At the tool end of a drilling head, a chromed 50 mm quill slides out of a fixed barrel, among chips and coolant. We need the part that closes the barrel there, keeps dirt out and lets grease in.

- Datum: the barrel's end face, z toward the tool.
- Barrel: M70 x 1.5 from z = 0 back to -12.2; then a groove of 67.6 mm diameter to -15.2 with an O-ring 67 x 2; then 74 mm diameter.
- Inside the barrel, a bronze bush of 58 mm outside diameter ends at z = 0. Its grease way opens in that face.
- Wiper to be held: 50 x 58 x 4 mm, with an outer lip.
- Grease nipple: drive-in, with a ribbed shank of 6 mm.
- The quill moves 95 mm; its face retracts to z = 50.
- Load: wiper friction, below 185 N, and the grease gun's pressure.
- Quantity: 1,500 a year.

Everything here is concentric: thread, O-ring seat, grease room and wiper groove. So it is a turned part, from C45 tube because the middle is empty, and painted.

The ring is 30 mm long and seats on the barrel's end face. Its ledge narrows to 56 mm, so it also covers the edge of the 58 mm bush. Behind the thread, a 71 mm mouth runs over the O-ring: 1.7 mm of room for a 2 mm cord, a squeeze of 15 %.

In front of the bush, a chamber 56 mm wide and 8 mm long surrounds the quill. A 6 mm radial hole for a nipple opens into it, so grease reaches the bush's end face. The wiper sits beyond, in a 58 mm groove, in front of a land with 0.3 mm clearance round the quill.

Two 4 mm holes in the face take a pin spanner, since the outside, at 76 mm, is plain and round.

CAD program (FreeCAD, mm):

```python
"""Front ring. z = 0 is its rear end, over the O-ring; the barrel's end face, the brief's datum, lies at z = 15."""

import math
import FreeCAD as App
import Part
from FreeCAD import Vector

LEAD_IN = 0.5
EDGE_BREAK = 0.3
RELIEF_W = 3  # run-out groove of the thread
BARREL_THREAD = 70
RING_D, RING_H, RING_FLOOR = 76, 30, 15
RING_MOUTH_D, RING_MOUTH = 71, 3.3  # seals on the O-ring
RING_CHAMBER_D, RING_CHAMBER_TOP, RING_LAND_D = 56, 23, 50.6
WIPER_D, WIPER_W, WIPER_Z, WIPER_LIP_D = 58, 4, 24.5, 54
RING_NIPPLE_Z, NIPPLE_D, RING_PIN_PCD, PIN_HOLE = 20, 6, 67, 4


def polar(radius, angle):
    return radius * math.cos(math.radians(angle)), radius * math.sin(math.radians(angle))


def stepped(steps, lead=LEAD_IN, inside=False):
    """(radius, z) along a shaft or bore from z = 0, given (diameter, end) of each step; every edge that stands out is chamfered."""
    side, points, start = (-1 if inside else 1), [], 0
    for k, (d, end) in enumerate(steps):
        r = d / 2
        over = [side * (r - steps[n][0] / 2) if 0 <= n < len(steps) else math.inf for n in (k - 1, k + 1)]
        first, last = [min(lead, drop) if drop > 0.05 else 0 for drop in over]
        points += [(r - side * first, start), (r, start + first)] if first else [(r, start)]
        points += [(r, end - last), (r - side * last, end)] if last else [(r, end)]
        start = end
    return [p for k, p in enumerate(points) if not k or math.dist(p, points[k - 1]) > 1e-6]


def half_section(outside, inside):
    """The face that is revolved about z, between an outer and an inner (radius, z) line."""
    points = [Vector(r, 0, z) for r, z in outside + inside[::-1]]
    return Part.Face(Part.makePolygon(points + points[:1]))


BACK = Vector(0, 1, 0)
INNER_RELIEF = 0.5  # an inside thread's run-out, over its diameter
RING_STEPS = [(RING_D, RING_H)]
RING_BORES = [(RING_MOUTH_D, RING_MOUTH), (BARREL_THREAD, RING_FLOOR), (RING_CHAMBER_D, RING_CHAMBER_TOP), (RING_LAND_D, WIPER_Z + WIPER_W), (WIPER_LIP_D, RING_H)]
RING_NIPPLE_DEPTH = (RING_D - RING_CHAMBER_D) / 2 + 2
RING_PINS = [polar(RING_PIN_PCD / 2, a) for a in (0, 180)]

section = half_section(stepped(RING_STEPS), stepped(RING_BORES, EDGE_BREAK, inside=True))
cap = section.revolve(Vector(0, 0, 0), Vector(0, 0, 1), 360)
cap = cap.cut(Part.makeCylinder((BARREL_THREAD + INNER_RELIEF) / 2, RELIEF_W, Vector(0, 0, RING_FLOOR - RELIEF_W)))
cap = cap.cut(Part.makeCylinder(WIPER_D / 2, WIPER_W, Vector(0, 0, WIPER_Z)))
# for the grease nipple
cap = cap.cut(Part.makeCylinder(NIPPLE_D / 2, RING_NIPPLE_DEPTH, Vector(0, RING_D / 2, RING_NIPPLE_Z), -BACK))
for x, y in RING_PINS:  # for a pin spanner
    cap = cap.cut(Part.makeCylinder(PIN_HOLE / 2, PIN_HOLE, Vector(x, y, RING_H - PIN_HOLE)))

result = cap
Part.show(result)
```
